A toy's wheel axle must not wander sideways, or its gears leave mesh. This part fills the gap between the body and what is fixed on the axle, once at each side.

- Gap: 7.5 mm, from the face of a plywood plate to the end of a plastic boss about 4.3 mm in diameter. At each side 0.5 mm of play should remain.
- Axle: 2.0 mm, turning at up to 1,030 rpm, with knurls up to 2.17 mm across that the part must pass by hand.
- The plate's own axle hole is 2.2 mm, and the part must not enter it.
- The nearest fixed piece lies 4 mm below the axle's centre line.
- Load: a child's sideways push on a wheel. No grease.
- Small enough to lose, so it should be easy to see.
- 40,000 a year.

The gap less its play gives the length: 7 mm. As a plain spacer the collar needs no grip on the axle, so nothing can slip or be set wrongly. Its 2.2 mm bore passes the knurls, with a 0.3 mm lead-in at both ends.

It rubs dry on wood, which suits HDPE, a slippery plastic that moulds easily. Orange makes it easy to find on a table.

The diameter is 5 mm, which covers the plate's hole and stays 1.5 mm clear of the piece below. One degree of draft brings the other end to about 4.8 mm, and that end's edge is rounded by 0.3 mm. The gate sits on the rim, because a stub on an end face would eat into the 0.5 mm of play.

The part in FreeCAD (millimetres):

```python
"""Collar."""

import math

import FreeCAD as App
import Part
from FreeCAD import Vector

BORE_LEAD_IN = 0.3
DRAFT = 1  # degrees
COLLAR_D = 5
COLLAR_L = 7  # the gap from the plate to the boss, less 0.5 of play
COLLAR_BORE = 2.2  # a spacer that slides over the knurls


def shaft_bore(diameter, length):
    """The bore of a plastic piece that is pushed on a shaft, with a lead-in at both ends."""
    r = diameter / 2
    bottom = Part.makeCone(r + BORE_LEAD_IN, r, BORE_LEAD_IN)
    middle = Part.makeCylinder(r, length - 2 * BORE_LEAD_IN, Vector(0, 0, BORE_LEAD_IN))
    top = Part.makeCone(r, r + BORE_LEAD_IN, BORE_LEAD_IN, Vector(0, 0, length - BORE_LEAD_IN))
    return bottom.multiFuse([middle, top]).removeSplitter()


top_radius = COLLAR_D / 2 - COLLAR_L * math.tan(math.radians(DRAFT))
collar = Part.makeCone(COLLAR_D / 2, top_radius, COLLAR_L)
top_edges = [e for e in collar.Edges if e.BoundBox.ZMin > COLLAR_L - 0.01]
collar = collar.makeFillet(BORE_LEAD_IN, top_edges)
collar = collar.cut(shaft_bore(COLLAR_BORE, COLLAR_L))

result = collar
Part.show(result)
```
